Between a track's carriage and a robot arm we need a plate that locates the arm, so that it can be lifted off and put back in the same place. Angles count round the arm's axis from x.

- Carriage below: flat top 216 mm wide, six M6 threads on a 130 mm circle from 30°, and a 50 mm cable well in the centre.
- Arm base above: flat flange, 208 mm across. Four M8 screws at 45° and every 90° on a 170 mm circle reach 11.5 mm below it.
- Both have, on the 170 mm circle, a 6 mm dowel hole at 90° and a slot at 260°; 7 mm deep in the carriage, 5 mm in the arm.
- A connector sits in the centre: shell 38 x 10 mm, two M3 screws at x = ±23.5.

Overturning: 260 N m in work, about 720 N m in a buffer stop. Indoors; 200 a year.

The M8 screws reach 11.5 mm down, so the plate is 12 mm thick and tapped through. It is a 6061 disc turned to the flange's 208 mm. All holes are then made in one set-up, because the two bolt patterns and the dowels must agree.

Six M6 screws hold it to the carriage. In a buffer stop the most loaded one sees 4 x 720 / (6 x 0.13) = 3.7 kN, well below its tightening force. Their heads lie under the arm, so they sink 6.5 mm and leave 5.5 mm of plate beneath.

The dowel holes are reamed through to 5.98 mm, so that the pins stay in this plate and stand out on both sides. Being off opposite, they let the arm on one way only. A 40 mm bore passes the connector's shell, which measures 39.3 mm corner to corner.

The part in build123d (millimetres):

```python
"""Arm adapter."""

from math import cos, radians, sin
from types import SimpleNamespace as Sizes
from typing import NamedTuple
from build123d import *

Z = Vector(0, 0, 1)
SIDES = (-1, 1)
PITCH = {2: 0.4, 3: 0.5, 4: 0.7, 5: 0.8, 6: 1, 8: 1.25, 10: 1.5, 12: 1, 20: 1.5, 23: 1, 25: 1.5, 33: 1.5}  # fine from M12 up
CLEAR = {3: 3.4, 4: 4.5, 5: 5.5, 6: 6.6, 8: 9}
LEAD_IN = 0.5
PRESS = 0.02


class Holes(NamedTuple):
    """Like holes: their mouths, the way in, and their size. kind: plain, reamed, tapped (blind) or tapped through. edge: the break at a counterbore's mouth."""
    spots: list
    along: Vector
    d: float
    depth: float
    kind: str = "plain"
    counterbore: tuple = ()
    countersink: float = 0
    fine: float = 0
    edge: float = 0

    @property
    def pitch(self):
        return self.fine or PITCH[self.d]


def polar(r, angle, z=0):
    return Vector(r * cos(radians(angle)), r * sin(radians(angle)), z)


def bolt_circle(d, count, z, start=0):
    return [polar(d / 2, start + 360 * k / count, z) for k in range(count)]


SUB_D = Sizes(l=53, w=12.5, t=1, screws=47, shell_l=38, shell_w=10, shell_h=6, hood_w=15, hood_h=28, ear_t=3, post=12)  # IEC 60807-2 shell B, under the arm's base
ADAPTER_D, ADAPTER_T, ADAPTER_PCD, ADAPTER_SINK, ADAPTER_HOLE = 208, 12, 130, 6.5, 40
BASE_PCD = 170
DOWEL_D = 6
DOWEL_SPOTS = [(p.X, p.Y) for p in (polar(BASE_PCD / 2, a) for a in (90, 260))]  # not opposite, so the arm fits one way only


def drill(table):
    """Cuts a table of holes into the piece that is being built."""
    for h in table:
        r, (bore_d, bore_depth), sunk = h.d / 2, h.counterbore or (0, 0), h.countersink / 2
        rim = [(bore_d / 2 + h.edge, 0), (bore_d / 2, -h.edge)] if h.edge else [(bore_d / 2, 0)]
        mouth = [*rim, (bore_d / 2, -bore_depth), (r, -bore_depth)] if bore_d else [(sunk, 0), (r, r - sunk)] if sunk else [(r, 0)]
        core, floor = ((h.d - h.pitch) / 2, -h.depth - 2 * h.pitch) if h.kind == "tapped" else (0, -h.depth)
        hole = turned([(0, 0), *mouth, (r, -h.depth), *([(core, -h.depth), (core, floor)] if core else []), (0, floor)])
        with Locations(*[Plane(spot, z_dir=-h.along).location for spot in h.spots]):
            add(hole, mode=Mode.SUBTRACT)


def chamfered(corners):
    """The points of a closed outline; a corner (r, z, c) is broken by c."""
    points = []
    for before, corner, after in zip(corners[-1:] + corners, corners, corners[1:] + corners[:1]):
        here = Vector(corner[:2])
        ends = [here + (Vector(other[:2]) - here).normalized() * corner[2] for other in (before, after)] if any(corner[2:]) else [here]
        points += [(p.X, p.Y) for p in ends]
    return points


def turned(corners):
    """A half section (r, z) revolved about z."""
    with BuildPart() as piece:
        with BuildSketch(Plane.XZ):
            Polygon(*chamfered(corners), align=None)
        revolve(axis=Axis.Z)
    return piece.part


ADAPTER_SECTION = [(ADAPTER_HOLE / 2, 0, LEAD_IN), (ADAPTER_D / 2, 0, LEAD_IN), (ADAPTER_D / 2, ADAPTER_T, LEAD_IN), (ADAPTER_HOLE / 2, ADAPTER_T, LEAD_IN)]
ADAPTER_SCREWS = Holes(bolt_circle(ADAPTER_PCD, 6, ADAPTER_T, 30), -Z, CLEAR[6], ADAPTER_T, counterbore=(11, ADAPTER_SINK))
ADAPTER_HOLES = [ADAPTER_SCREWS, Holes(bolt_circle(BASE_PCD, 4, ADAPTER_T, 45), -Z, 8, ADAPTER_T, "tapped through"),
                 Holes([(x, y, ADAPTER_T) for x, y in DOWEL_SPOTS], -Z, DOWEL_D - PRESS, ADAPTER_T, "reamed"),
                 Holes([(s * SUB_D.screws / 2, 0, ADAPTER_T) for s in SIDES], -Z, 3, ADAPTER_T, "tapped through")]

with BuildPart() as adapter:
    add(turned(ADAPTER_SECTION))
    drill(ADAPTER_HOLES)

result = adapter.part
```
